The last axis of a robot has a motor that drives a greased strain wave reducer directly. This part joins the two inside the wrist. Heights run from the reducer's rear face toward the motor.

- Reducer: recess Ø60 × 2.5 in the rear face, four M4 threads on Ø76, the first at 22.5°. Its wave generator turns 3 mm below that face.
- Wrist body: a Ø84 H7 bore, 11 deep, surrounds the part. The reducer has no other centring in the body.
- Motor: its face stands at 10 mm. Pilot Ø50 × 3, flange 60 square, four holes for M5 on Ø70 at 45°, shaft Ø14.
- The motor's cable outlet, 20 wide, juts from the side at 0°. The M4 screws are driven past it from the motor's end.
- The motor has no shaft seal; grease must not reach it.
- About 2,800 rpm, 2 N m at peak.
- 400 a year.

Three centrings must share one axis: reducer, wrist body and motor. A turned disc does this best. The loads are small, so it is 6061 aluminium, which spares weight at the end of the arm.

The disc is Ø84 and 10 mm thick. A Ø60 pilot enters the reducer by 2 mm and stays 1 mm clear of the wave generator. On the other side a Ø50 recess, 3.3 mm deep, takes the motor's pilot.

A 14 × 24 × 7 lip seal on the motor's shaft holds the grease back. Its Ø24 seat is 7.5 mm deep from the reducer's side, with a 30° lead-in, and ends at a thin shoulder with a Ø19 bore.

The motor is screwed into four tapped M5 holes. The four M4 holes lie at 22.5° to its sides, so their heads miss the square flange by 1.6 mm and the outlet by 1 mm.

CAD program (CadQuery, mm):

```python
"""J6 motor adapter."""

import math
import cadquery as cq

LEAD = 0.5  # lead-in chamfer of seats and pilots
SEAL_LEAD = 1
SEAL_ANGLE = 30
SEAL_SLOPE = math.tan(math.radians(SEAL_ANGLE))
PILOT_PLAY = 0.04  # comes off a pilot's diameter
CLEARANCE = {3: 3.4, 4: 4.5, 5: 5.5, 6: 6.6, 8: 9, 10: 11}

# J5, J6
WRIST_MOTOR_PILOT = 50
WRIST_MOTOR_PILOT_HEIGHT = 3
WRIST_MOTOR_PCD = 70
WRIST_MOTOR_SCREW = 5

WAVE_PILOT = 60
TWIST_SEAL = (14, 24, 7)

ADAPTER_D, ADAPTER_THICK = 84, 10
ADAPTER_FLOOR = ADAPTER_THICK - WRIST_MOTOR_PILOT_HEIGHT - 0.3
ADAPTER_SEAT = TWIST_SEAL[2] + LEAD - 2  # a lip seal on the motor's shaft keeps the J6 grease in the cup
ADAPTER_PCD = 76  # its screws stand beside the motor's outlet

seal_r = TWIST_SEAL[1] / 2
shaft_r = (TWIST_SEAL[0] + 5) / 2
wave_r = (WAVE_PILOT - PILOT_PLAY) / 2
outer_r = (ADAPTER_D - PILOT_PLAY) / 2
motor_r = WRIST_MOTOR_PILOT / 2

# Corners (radius, z)
ADAPTER_SECTION = [
    (seal_r, -2 + SEAL_LEAD),
    (seal_r + SEAL_LEAD * SEAL_SLOPE, -2),
    (wave_r - LEAD, -2),
    (wave_r, -2 + LEAD),
    (wave_r, 0),
    (outer_r, 0),
    (outer_r, ADAPTER_THICK - LEAD),
    (outer_r - LEAD, ADAPTER_THICK),
    (motor_r + LEAD, ADAPTER_THICK),
    (motor_r, ADAPTER_THICK - LEAD),
    (motor_r, ADAPTER_FLOOR),
    (shaft_r, ADAPTER_FLOOR),
    (shaft_r, ADAPTER_SEAT),
    (seal_r, ADAPTER_SEAT),
]

adapter = (
    cq.Workplane("XZ")
    .polyline(ADAPTER_SECTION)
    .close()
    .revolve(360, (0, 0), (0, 1))
    # adapter screws
    .faces(">Z")
    .workplane(origin=(0, 0, 0))
    .polarArray(ADAPTER_PCD / 2, 22.5, 360, 4)
    .hole(CLEARANCE[4])
    # tapped holes for the motor's screws
    .faces(">Z")
    .workplane(origin=(0, 0, 0))
    .polarArray(WRIST_MOTOR_PCD / 2, 45, 360, 4)
    .hole(WRIST_MOTOR_SCREW)
)

result = adapter
```
